Each pole of a changeover knife switch has one terminal at the top that carries 630 A from either source. We need 60,000 a year. Measure x back and y up from the shaft axis.

- An M12 cable lug bolts on at (0, 86.5). It presses down with 580 N, the weight of its bars, or pushes with 300 N from any side.
- A rigid blade pair, 97 mm long and 23.5 mm wide, turns about the axis: level at off, 45° either way when closed. 4 mm pins join it 29 mm out.
- The blades rest 5.2 mm apart under 60 N, rising 13.6 N per mm. Closed, they should press with about 70 N.
- Off needs 8 mm of air. Contact should come about 4° after the lower contacts, which touch at 23°.
- The housing ends at y = 56. It offers a 6.2 mm deep pocket, and teeth beyond x = ±35.2 from y = 34.7 to 41.3.
- A 16.5 mm collar crosses at (-8, 42) and must take no cable load.

Current and contact pressure set the section. A bar 35 x 6 mm carries 630 A at 3.0 A/mm2. Its 6 mm spreads the blades by 0.8 mm, which raises 60 N to 71 N. Copper is blanked to shape, and tin keeps the lug joint from oxidising.

- The contact edge starts at y = 24. Level blades reach 11.7 mm, so 12.3 mm of air remains. Closed, the pins rise to 29 x sin 45° + 2 = 22.5 mm and stay clear.
- Beyond x = ±31 the edge slopes up by 20°, which delays contact behind the lower terminals.
- Bevels thin the edge to 2.6 mm, so it enters the 5.2 mm gap.
- Two ears stand on the housing's teeth. 580 N on 2 x 7.5 x 6 mm is about 6 MPa.
- Below the palm the bar widens to 53 mm at the housing's edge. There 300 N x 30.5 mm gives 29 MPa; a straight 35 mm bar would see 44.
- A 17.5 mm hole clears the collar by more than the pocket's play.

The model, in OpenSCAD:

```openscad
// Common terminal.

$fn = 96;

HEIGHT = 208;
AXIS = HEIGHT / 2;
BAR_T = 6;
PALM_W = 35;
PALM_HOLE = 13;  // takes an M12 bolt and cable lug
PALM_HOLE_Y = AXIS - 17.5;
CONTACT_Y = 24;
CONTACT_OUT = 47;
CONTACT_R = 6;
FLARE_Y = 68;  // the common terminal widens below its palm
FLARE_SLOPE = 0.75;
WING_X = 44;  // its wings rise outward, and make 4 degrees after the lower contacts
WING_KNEE = 31;
WING_ANGLE = 20;
EAR_Y = [41.5, 50.5];  // it stands on two ears, over teeth of the housing
THROAT = [35, 34.5];
BEVEL_DEEP = 1.7;
BEVEL_ANGLE = 30;
STUDS = [[-8, 42], [-8, -42]];
COLLAR_HOLE = 17.5;
eps = 0.01;

function unit(v) = v / norm(v);

// The arc of radius r that rounds corner p between its neighbours a and b
function corner_arc(a, p, b, r) =
    let (
        u = unit(a - p),
        v = unit(b - p),
        inside = acos(u * v),
        centre = p + unit(u + v) * r / sin(inside / 2),
        first = p + u * r / tan(inside / 2) - centre,
        from = atan2(first[1], first[0]),
        turn = sign(u[1] * v[0] - u[0] * v[1]) * (180 - inside),
        steps = max(2, ceil(abs(turn) * $fn / 360))
    )
    [for (i = [0:steps]) centre + r * [cos(from + turn * i / steps), sin(from + turn * i / steps)]];

// The face inside corners [x, y, radius]
module rounded(corners) {
    n = len(corners);
    xy = [for (c = corners) [c[0], c[1]]];
    polygon([
        for (i = [0:n - 1])
            each corner_arc(xy[(i + n - 1) % n], xy[i], xy[(i + 1) % n], corners[i][2])
    ]);
}

function common_outline() =
    let (
        half = PALM_W / 2,
        side = [
            [COMMON_EDGE[2][0], COMMON_EDGE[2][1], 10],
            [COMMON_EDGE[3][0], COMMON_EDGE[3][1], 3],
            [WING_X, THROAT[1], 2],
            [THROAT[0], THROAT[1], 3],
            [THROAT[0], EAR_Y[0], 3],
            [CONTACT_OUT, EAR_Y[0], 1.5],
            [CONTACT_OUT, EAR_Y[1], 1.5],
            [half + (FLARE_Y - EAR_Y[1]) * FLARE_SLOPE, EAR_Y[1], 3],
            [half, FLARE_Y, 3],
            [half, AXIS, 3]
        ]
    )
    concat(side, [for (i = [len(side) - 1:-1:0]) [-side[i][0], side[i][1], side[i][2]]]);

WING_Y = CONTACT_Y + (WING_X - WING_KNEE) * tan(WING_ANGLE);
COMMON_EDGE = [[-WING_X, WING_Y], [-WING_KNEE, CONTACT_Y], [WING_KNEE, CONTACT_Y], [WING_X, WING_Y]];
COMMON_HOLES = [[[0, PALM_HOLE_Y], PALM_HOLE], [STUDS[0], COLLAR_HOLE]];

module pierced(outline, holes) {
    difference() {
        rounded(outline);
        for (hole = holes)
            translate(hole[0]) circle(d = hole[1]);
    }
}

run = BEVEL_DEEP / tan(BEVEL_ANGLE);

// Bevels both faces of the bar along the edge from start to end
module bevel(start, end) {
    along = end - start;
    translate(start)
        rotate(atan2(along[1], along[0]))
            for (face = [0, 1])
                mirror([0, 0, face])
                    translate([-CONTACT_R, 0, 0])
                        rotate([90, 0, 90])
                            linear_extrude(norm(along) + 2 * CONTACT_R)
                                polygon([
                                    [-eps, BAR_T / 2 - BEVEL_DEEP - eps * tan(BEVEL_ANGLE)],
                                    [run + eps / tan(BEVEL_ANGLE), BAR_T / 2 + eps],
                                    [-eps, BAR_T / 2 + eps]
                                ]);
}

difference() {
    linear_extrude(BAR_T, center = true)
        pierced(common_outline(), COMMON_HOLES);
    for (i = [0:len(COMMON_EDGE) - 2])
        bevel(COMMON_EDGE[i], COMMON_EDGE[i + 1]);
}
```
